Needed: 2,020,000 a year, 101 for each motor. The piece repeats along a 51 mm stack that carries the magnetic flux of a two-phase stepper motor.

- Rotor: 34.85 mm across, 50 teeth; it turns in a finished bore of 35 mm, honed once the stack is wound and varnished
- Windings: eight coils, four a phase, each of 21 turns of 0.7 mm wire over 1.15 mm of insulation and play; a 1.4 mm winding needle passes between them
- Four M3 tie screws run through at (25.6, 16.4) from the axis and every quarter turn
- Four mounting screws with 7 mm heads stand on a 47.14 mm square and must stay clear
- Outside: within a 58 mm square
- The stack must hold together before winding, with flat end faces
- Flux alternates at up to 1,670 Hz

Alternating flux calls for thin insulated sheets, and two million a year calls for a progressive die. The steel is M400-50A, 0.5 mm thick.

Each of the eight poles has six teeth at the rotor's pitch of 7.2°. Poles are 45° apart, which is 6.25 pitches, so neighbours sit a quarter pitch off and the two phases pull in turn.

A pole is 5.6 mm wide. Its flux splits two ways in the yoke, so the yoke is half of that, 2.8 mm. The slots open into the bore by 1.9 mm, which lets the needle through.

The bore is punched at 34.9 mm, which leaves 0.05 mm a side to hone. Punched at its finished 35 mm it would leave nothing: the same 0.05 mm off each side would widen the air gap from 0.075 to 0.125 mm. The slots and the gaps between the teeth are placed from the finished bore, and run on past the punched one.

The corners are hollowed to a 4.4 mm radius round the mounting screws. The lobes beside them hold the 3.3 mm tie holes and four half-sheared pegs, 2 mm across and 0.25 mm high, which lock each sheet into the next. A sheet with holes ends the stack, so its face stays flat. A small notch in each side helps to line up the stack.

CAD program (CadQuery, mm):

```python
"""Stator lamination."""

import math
import cadquery as cq

BODY = 56.6
RELIEF_AT = 19.2  # the hollow corners clear the mounting screws
RELIEF_R = 4.4
LOBE_R = 2.2
TIE_AT = (25.6, 16.4)
TIE_HOLE_D = 3.3
SHEET_T = 0.5  # electrical steel
SEAM_W, SEAM_DEEP = 1, 0.2  # the notches that line up the stack
BORE_D = 35  # honed in the finished stack
HONE_STOCK = 0.05  # left on each side of the punched bore
PEG_D, PEG_H = 2, 0.25  # half-sheared pegs, by which the dies lock the sheets into packs
POLES = 8
POLE_TEETH = 6
ROTOR_TEETH = 50  # 200 full steps a turn
TOOTH_GAP, TOOTH_ROOT = 1.3, 1  # between two teeth, at their tips and at the bottom
TOOTH_DEEP = 0.8
GAP_OVER = 0.5  # a gap runs on past the tips
POLE_W = 5.6
SHOE_AT = 19.5  # back of the pole shoes
YOKE_AT = 25.5  # inside of the yoke
SLOT_MOUTH = 1.9
SLOT_R, SHOE_R = 0.5, 1.5  # the large corner carries the flux of the outer teeth
TOOTH_ANGLE = 360 / ROTOR_TEETH
TIE_HOLES = [(TIE_AT[0], TIE_AT[1]), (-TIE_AT[1], TIE_AT[0]), (-TIE_AT[0], -TIE_AT[1]), (TIE_AT[1], -TIE_AT[0])]
STATOR_PEGS = [(x, -y) for x, y in TIE_HOLES]


def turned(point, angle):
    """A point of the plane turned about the origin; a corner radius after it is kept."""
    c, s = math.cos(math.radians(angle)), math.sin(math.radians(angle))
    return (point[0] * c - point[1] * s, point[0] * s + point[1] * c, *point[2:])


def outline(corners):
    """A closed outline from corners (x, y) or (x, y, radius); the first corner is sharp."""
    points = [cq.Vector(c[0], c[1]) for c in corners]
    wire = cq.Workplane("XY").moveTo(points[0].x, points[0].y)
    for i in range(1, len(corners)):
        corner = points[i]
        if len(corners[i]) < 3:
            wire = wire.lineTo(corner.x, corner.y)
            continue
        radius = corners[i][2]
        a = (points[i - 1] - corner).normalized()
        b = (points[(i + 1) % len(points)] - corner).normalized()
        half = a.getAngle(b) / 2
        start = corner + a * (radius / math.tan(half))
        middle = corner + (a + b).normalized() * (radius / math.sin(half) - radius)
        end = corner + b * (radius / math.tan(half))
        wire = wire.lineTo(start.x, start.y).threePointArc((middle.x, middle.y), (end.x, end.y))
    return wire.close()


def slot_corners():
    """A winding slot about +x; with its mouth it opens into the bore."""
    half = 180 / POLES
    c, s = math.cos(math.radians(half)), math.sin(math.radians(half))
    neck = (SHOE_AT - SLOT_MOUTH / 2 * s) / c
    lower = [
        (BORE_D / 2 - 1, -SLOT_MOUTH / 2),
        (neck, -SLOT_MOUTH / 2, 0.3),
        turned((SHOE_AT, POLE_W / 2, SHOE_R), -half),
        turned((YOKE_AT, POLE_W / 2, SLOT_R), -half),
    ]
    upper = [(x, -y, *rest) for x, y, *rest in reversed(lower)]
    return [*lower, (YOKE_AT / c, 0, SLOT_R), *upper]


def gap_corners(tip):
    """The gap between two teeth, about +x."""
    side = [(tip - GAP_OVER, (TOOTH_GAP + (TOOTH_GAP - TOOTH_ROOT) * GAP_OVER / TOOTH_DEEP) / 2), (tip + TOOTH_DEEP, TOOTH_ROOT / 2)]
    return side + [(x, -y) for x, y in reversed(side)]


SLOT_ANGLES = [(k + 0.5) * 360 / POLES for k in range(POLES)]
STATOR_GAP_ANGLES = [k * 360 / POLES + (j - (POLE_TEETH - 2) / 2) * TOOTH_ANGLE for k in range(POLES) for j in range(POLE_TEETH - 1)]


def stator_corners():
    """The body's outline, with a notch in the middle of each side."""
    half = BODY / 2
    notch = ((half, -SEAM_W / 2), (half - SEAM_DEEP, 0), (half, SEAM_W / 2))
    relief = ((half, RELIEF_AT, LOBE_R), (RELIEF_AT, RELIEF_AT, RELIEF_R), (RELIEF_AT, half, LOBE_R))
    return [turned(c, 90 * k) for k in range(4) for c in (*notch, *relief)]


sheet = (
    outline(stator_corners())
    .moveTo(0, 0)
    .circle(BORE_D / 2 - HONE_STOCK)
    .pushPoints(TIE_HOLES)
    .circle(TIE_HOLE_D / 2)
    .extrude(SHEET_T)
)

slot = outline(slot_corners()).extrude(SHEET_T)
for angle in SLOT_ANGLES:
    sheet = sheet.cut(slot.rotate((0, 0, 0), (0, 0, 1), angle))

gap = cq.Workplane("XY").polyline(gap_corners(BORE_D / 2)).close().extrude(SHEET_T)
for angle in STATOR_GAP_ANGLES:
    sheet = sheet.cut(gap.rotate((0, 0, 0), (0, 0, 1), angle))

pegs = cq.Workplane("XY").pushPoints(STATOR_PEGS).circle(PEG_D / 2).extrude(PEG_H)

result = sheet.cut(pegs).union(pegs.translate((0, 0, SHEET_T)))
```
